Rear half of the closed, greased case for two mirrored wheel drives in a toy. Datum: the wheel axis at mid-width; x sideways, y backward, z up. The halves part at y 0.

Shafts on each side:
- 3 mm axle at y 0, z 0, going out to the wheel, whose hub starts at x 34.6;
- 2 mm pins, x 8.4 to 30.4, at (y 0, z 22.1) and (y 6.1, z 11.0).

On the pins, gear hubs fill x 10.7 to 28.2, the top one to 28.45; the axle's gear fills x 22.8 to 28.2. The largest gear is 20.9 across. All shafts are laid in from the front.

The front half brings 2 mm dowels at x ±24, z 27.5, and screw bosses at x 0, z −5, 6 and 27. Its fingers, 1.8 high, hold the middle pins in: they reach back to y 5.0 at z 11.0, from x 8.4 to 10.25 and from 28.65 to 30.4 on each side. Chassis floor: z −12.1. Fixing bosses: x ±20, y 21, top at z −4. Room behind: y 24.5 at the fixings, 20 up to z 20, 9 at z 34; deck at z 35.

A wheel may carry 39 N, at x 40. We build 100,000 toys a year.

I mould the half in ABS and let the shafts run or rest in the plastic itself; with grease that is enough for a cheap toy. Walls are 1.3 mm, and the back slopes at the foot, where the fixing bosses stand, and at the top, where the room narrows.

Axle and upper pin lie on the parting plane, so this half has half-round seats for them. The middle pin lies 6.1 mm behind it, in a slot open to the front, so every shaft can be laid in from one side.

Pads stand 0.35 mm off the ends of the gear hubs on the pins, but 0.1 mm off the outer end of the top one. The pins' seats are 0.4 mm longer at each end than the pins.

The axle's outer bearing runs from x 28.55 to 34.4, right up to the wheel. At 39 N on the wheel it takes about 54 N, or 54 / (3 × 5.85) = 3 MPa.

Three sunk wells take the screws, two holes the dowels, and two ribbed feet with open slots sit on the chassis.

The part in FreeCAD (millimetres):

```python
"""Gear case rear. The axes point as in the brief, but the origin lies on the ground: the wheel axis is at y 24, z 16."""

import math
import FreeCAD as App
import Part
from FreeCAD import Vector

THIN = 1.6  # small mouldings
RIB = 1.3
PLAY = 0.1  # a side, between mouldings
LEAST_DRAFT = 0.6
CLEAR = 2.6
WELL_D, WELL_FLOOR = 5.2, 1.6
CAP_PIN_D = 2
PIN_BOSS = 4.3
PLATE_Z = 2.4
PLATE_T = 1.5
FLOOR_Z = PLATE_Z + PLATE_T
PIN_END_PLAY = 0.4  # at each end of a seat: ISO 2338 pins may be 0.5 over their length
WHEEL_D = 32
MODULE = 0.5
SMALL_TEETH = 10
BIG_TEETH = 40
CENTRES = MODULE * (SMALL_TEETH + BIG_TEETH) / 2 + 0.1
TRAIN_ANGLE = 28.8  # the compound gear stands behind the line from the axle up to the crown gear
AXLE_Y, AXLE_Z = 24, WHEEL_D / 2
COMPOUND_Y = AXLE_Y + CENTRES * math.sin(math.radians(TRAIN_ANGLE))
COMPOUND_Z = AXLE_Z + CENTRES * math.cos(math.radians(TRAIN_ANGLE))
CROWN_Z = 2 * COMPOUND_Z - AXLE_Z
AXLE_D = 3
AXLE_X = 8.4
AXLE_HUB_D = 6.2
PIN_D = 2
PIN_L = 22
GEAR_X, END_PLAY = (10.7, 28.2), 0.35  # the gears' hubs, between the case's pads
CASE_HALF, CASE_WALL, CASE_TOP, CASE_SHOULDER = 32, 1.3, 50.6, 13  # under a heavy load its top meets the base's deck
BEARING_X = 34.4  # the axle's outer bearing reaches up to the wheel
CASE_BACK = [(33, FLOOR_Z), (42.6, 18), (42.6, 36), (28, CASE_TOP)]  # y, z
CASE_SCREWS, CASE_DOWELS = [(0, 11), (0, 22), (0, 43)], [(24, 43.5), (-24, 43.5)]
CASE_LUGS = (20, 45, 12)

SLOPE = math.tan(math.radians(LEAST_DRAFT))


def block(x0, x1, y0, y1, z0, z1):
    return Part.makeBox(x1 - x0, y1 - y0, z1 - z0, Vector(x0, y0, z0))


def beyond(at, normal):
    """All that lies past a plane along its normal."""
    space = block(-200, 200, -200, 200, 0, 200)
    space.Placement = App.Placement(at, App.Rotation(Vector(0, 0, 1), normal))
    return space


def pad(x, y, z, d, deep):
    """Half a round pad whose face lies across the x axis, with draft."""
    rod = Part.makeCylinder(d / 2, deep + 1, Vector(x - deep, y, z), Vector(1, 0, 0))
    half = rod.common(block(x - deep - 5, x + 5, y, y + d, z - d, z + d))
    return half.cut(beyond(Vector(x, y, z), Vector(1, SLOPE, 0)))


def both_sides(shape):
    return [shape, shape.mirror(Vector(0, 0, 0), Vector(1, 0, 0))]


def post(at, way, length, d, slope=SLOPE):
    """A round post or hole that is d across at its start and widens along its way."""
    if slope:
        return Part.makeCone(d / 2, d / 2 + length * slope, length, at, way)
    return Part.makeCylinder(d / 2, length, at, way)


def well(at, way, length=60):
    """Clearance hole through a floor that starts at `at`, and the well for head and driver behind it."""
    return post(at, way, WELL_FLOOR + 1, CLEAR, 0).fuse(post(at + way * WELL_FLOOR, way, length, WELL_D))


def blade(x0, x1, z0, z1, y0, y1):
    """A rib that starts at y0 and thickens on its way to y1."""
    g = abs(y1 - y0) * SLOPE
    if y1 > y0:
        return Part.makeWedge(x0, y0, z0, z0 - g, x0 - g, x1, y1, z1, z1 + g, x1 + g)
    return Part.makeWedge(x0 - g, y1, z0 - g, z0, x0, x1 + g, y0, z1 + g, z1, x1)


SHAFTS = [(AXLE_Y, AXLE_Z, AXLE_D), (COMPOUND_Y, COMPOUND_Z, PIN_D), (AXLE_Y, CROWN_Z, PIN_D)]


def case_outline(y, offset):
    """The case's outline across y, with its corners rounded."""
    half, low, high = CASE_HALF + offset, FLOOR_Z - offset, CASE_TOP + offset
    top, foot = CASE_SHOULDER + offset, 2 + offset
    corners = []
    for x, z, r, start in (
        (half - top, high - top, top, 0),
        (top - half, high - top, top, 90),
        (foot - half, low + foot, foot, 180),
        (half - foot, low + foot, foot, 270),
    ):
        angles = [math.radians(start + turn) for turn in (0, 45, 90)]
        corners.append([Vector(x + r * math.cos(a), y, z + r * math.sin(a)) for a in angles])
    edges = []
    for i, points in enumerate(corners):
        edges.append(Part.Arc(*points).toShape())
        edges.append(Part.LineSegment(points[2], corners[(i + 1) % 4][0]).toShape())
    return Part.Wire(edges)


def case_body(offset):
    """Half the twin gear case; the halves part on the plane of the axles."""
    depth = CASE_BACK[1][0] - AXLE_Y + offset
    body = Part.makeLoft([case_outline(AXLE_Y, offset), case_outline(AXLE_Y + depth, offset - depth * SLOPE)], True, True)
    for (y0, z0), (y1, z1) in (CASE_BACK[:2], CASE_BACK[2:]):
        normal = Vector(0, z1 - z0, y0 - y1).normalize()
        body = body.cut(beyond(Vector(0, y0, z0) + normal * offset, normal))
    return body


def shaft_seat(y, z, d):
    """The slot that a shaft lies in; only the axle goes out through the wall."""
    if d == AXLE_D:
        x0, x1 = AXLE_X - 2 * PLAY, BEARING_X + 2
    else:
        x0, x1 = AXLE_X - PIN_END_PLAY, AXLE_X + PIN_L + PIN_END_PLAY
    seat = post(Vector(x0, y, z), Vector(1, 0, 0), x1 - x0, d + PLAY, 0)
    if y > AXLE_Y:
        seat = seat.fuse(blade(x0, x1, z - (d + PLAY) / 2, z + (d + PLAY) / 2, y, AXLE_Y - 1))
    return seat


def case_lug():
    """A ribbed foot with an open slot, screwed down on a boss of the chassis."""
    x, y, z = CASE_LUGS
    end = y + 2.6
    foot, rib = [
        blade(x - 4.5, x + wide, z + PLAY / 2, z + high - PLAY / 2, end, end - 10.5)
        for high, wide in ((THIN, 3), (5, -2.9))
    ]
    lug = foot.fuse(rib).removeSplitter()
    slot = post(Vector(x, y, z - 1), Vector(0, 0, 1), 4, CLEAR, 0)
    slot = slot.fuse(block(x - CLEAR / 2, x + CLEAR / 2, y, y + 4, z - 1, z + 3))
    return lug.cut(slot)


def case_half():
    back = Vector(0, 1, 0)
    room = case_body(-CASE_WALL)
    for _, z, d in SHAFTS:
        for x0, x1 in ((AXLE_X - PIN_END_PLAY - 1.1, GEAR_X[0] - END_PLAY), (GEAR_X[1] + END_PLAY, CASE_HALF)):
            for rib in both_sides(blade(x0, x1, z - d / 2 - CASE_WALL, z + d / 2 + CASE_WALL, AXLE_Y, AXLE_Y + 19)):
                room = room.cut(rib)
    for x, z in CASE_DOWELS:
        room = room.cut(post(Vector(x, AXLE_Y, z), back, 20, PIN_BOSS))
    for x, z in CASE_SCREWS:
        room = room.cut(post(Vector(x, AXLE_Y, z), back, 20, WELL_D + 2 * RIB))

    case = case_body(0)
    for lug in both_sides(case_lug()):
        case = case.fuse(lug)
    for hub in both_sides(pad(BEARING_X, AXLE_Y, AXLE_Z, AXLE_HUB_D, BEARING_X - CASE_HALF + 1)):
        case = case.fuse(hub)
    case = case.removeSplitter().cut(room)
    for y, z, d in SHAFTS:
        for seat in both_sides(shaft_seat(y, z, d)):
            case = case.cut(seat)
    return case


case = case_half()
for x, z in CASE_SCREWS:
    case = case.cut(well(Vector(x, AXLE_Y, z), Vector(0, 1, 0), 25))
for x, z in CASE_DOWELS:
    case = case.cut(post(Vector(x, AXLE_Y, z), Vector(0, 1, 0), 7, CAP_PIN_D + 2 * PLAY, -SLOPE))

result = case.removeSplitter()
Part.show(result)
```
